One spring must do two jobs in the slider of a snap-off knife: press a tooth into the channel's notches, and centre the thumb button. From the tooth's x, the channel's middle and its floor, there is room from z = 0.85 to 5.6, with a 2 mm post at (-14.2, -1.1); the notches, in a 0.5 mm lip at z = 2.5 to 3, have 40° flanks, a 0.7 mm root radius and their bottom at y = -4.27, and the button's skirt passes over that side at z = 3.3. A V in the button, with 38° flanks meeting at (-3.9, 2.75), moves 1.3 mm either way, and a bolt with its face at y = -0.26 must stop the tooth from rising more than 0.3 mm when the blade is loaded with 40 N, though with the bolt aside it lifts 1.5 mm at every click; 500,000 springs are needed yearly, for use in damp.

I use a hairpin leaf standing on edge: stainless 420 strip, 0.3 x 4.5 mm, formed soft on a multi-slide, then hardened and tumbled. All bends run across the strip, and the tightest has an inside radius of 0.45 mm, or 1.5 thicknesses.

The loop turns on the post, so both arms and the loop share each deflection. One arm ends in a round tooth of 0.75 mm radius, larger than the notch's root, so it seats on the flanks. The strip then turns back as a straight 3 mm heel, which ends 0.2 mm from the bolt.

Under 40 N the flank pushes the tooth up with 40 / tan 40° = 48 N before friction. At the tooth the strip is cut down to 2.3 mm high to pass under the skirt, so the heel bears 48 / (0.3 x 2.3) = 70 MPa in compression. Its lean of 0.26 mm adds 48 x 0.26 / (2.3 x 0.3² / 6) = 360 MPa in bending.

The other arm ends in a round hump that rides in the V.

Fitted, the spring has its arms parallel. Formed to that shape, it would press on neither the notch nor the V at rest. So I form the loop 6° more open: a bend of 174° instead of 180°, measured free after hardening. The hump, 10.3 mm along from the post, then stands 10.3 x sin 6° = 1.1 mm further out, and fitting the spring presses the arms together and loads both. The model shows this free shape.

The model, in OpenSCAD:

```openscad
// Lock spring. A hairpin leaf that stands on edge, as formed, before it is fitted

$fn = 96;

PLAY = 0.1;
PITCH = 5;
LIP_GAP = 5.5;
SHEET = 0.5;
INSIDE = 2.5;
FLANK = 40;
CREST_R = 1.2;
TOP = INSIDE + SHEET;
FLANK_SLOPE = tan(FLANK);
CREST = LIP_GAP / 2 + CREST_R * (1 - 1 / cos(FLANK));
ROOT = CREST + PITCH / 2 * FLANK_SLOPE;
SKIRT_Z = TOP + 3 * PLAY;
LEAF_T = 0.3;
LEAF_W = 4.5;
LEAF_Z = 0.9;
LEAF_R = 0.6;
LOOP_X = -14.2;
LOOP_Y = -1.1;
LOOP_R = 1.2;
LEAF_FREE = 6;  // free, the loop stands so many degrees more open than fitted
HEEL_L = 3;
HEEL_LEAN = 5;
HUMP_X = -3.9;
HUMP_ANGLE = 50;
HUMP_TAIL = 0.8;
VEE = 38;
TOOTH_R = LEAF_R + LEAF_T / 2;
TOOTH_Y = TOOTH_R / cos(FLANK) - ROOT;
HEEL_X = LEAF_R * cos(HEEL_LEAN) - HEEL_L * sin(HEEL_LEAN);
HEEL_Y = TOOTH_Y + LEAF_R * sin(HEEL_LEAN) + HEEL_L * cos(HEEL_LEAN);
HUMP_Y = LIP_GAP / 2 - TOOTH_R / cos(VEE);
STEP_X = -3 * LEAF_R;
STEP_Y = LOOP_Y - LOOP_R + LEAF_T;
TOOTH_Z = SKIRT_Z - PLAY;  // the tooth passes under the button's skirt

// The leaf from its heel, round tooth, shoulder, loop and hump: each straight, and the angle and radius of the bend after it.
function leaf_runs() =
    let (
        rise = sin(HUMP_ANGLE),
        run = cos(HUMP_ANGLE),
        flank = (HUMP_Y - LOOP_Y - LOOP_R - LEAF_R * (1 - 2 * run)) / rise
    )
    [
        [HEEL_L, -180 - HEEL_LEAN, LEAF_R],
        [LOOP_Y - LOOP_R - LEAF_R - TOOTH_Y, 90, LEAF_R],
        [-LOOP_X - 2 * LEAF_R, LEAF_FREE - 180, LOOP_R],
        [HUMP_X - LOOP_X - 2 * LEAF_R * rise - flank * run, HUMP_ANGLE, LEAF_R],
        [flank, -2 * HUMP_ANGLE, LEAF_R]
    ];

// The centre line of the leaf from run i on, as points [x, y, heading].
function leaf_line(runs, x, y, way, i = 0) =
    i == len(runs)
    ? [[x, y, way], [x + HUMP_TAIL * cos(way), y + HUMP_TAIL * sin(way), way]]
    : let (
        length = runs[i][0],
        angle = runs[i][1],
        r = sign(angle) * runs[i][2],
        steps = ceil($fn * abs(angle) / 360),
        cx = x + length * cos(way) - r * sin(way),
        cy = y + length * sin(way) + r * cos(way),
        end = way + angle
    )
    concat(
        [[x, y, way]],
        [for (s = [0 : steps - 1])
            let (turned = way + angle * s / steps)
            [cx + r * sin(turned), cy - r * cos(turned), turned]],
        leaf_line(runs, cx + r * sin(end), cy - r * cos(end), end, i + 1)
    );

// One side of the leaf, shifted left of its centre line.
function leaf_side(line, shift) =
    [for (p = line) [p.x - shift * sin(p.z), p.y + shift * cos(p.z)]];

module outline() {
    line = leaf_line(leaf_runs(), HEEL_X, HEEL_Y, HEEL_LEAN - 90);
    left = leaf_side(line, LEAF_T / 2);
    right = leaf_side(line, -LEAF_T / 2);
    polygon(concat(left, [for (i = [len(right) - 1 : -1 : 0]) right[i]]));
}

module step() {
    translate([STEP_X, STEP_Y - LEAF_W, TOOTH_Z])
        cube(LEAF_W);
}

module spring() {
    difference() {
        translate([0, 0, LEAF_Z])
            linear_extrude(LEAF_W)
                outline();
        step();
    }
}

spring();
```
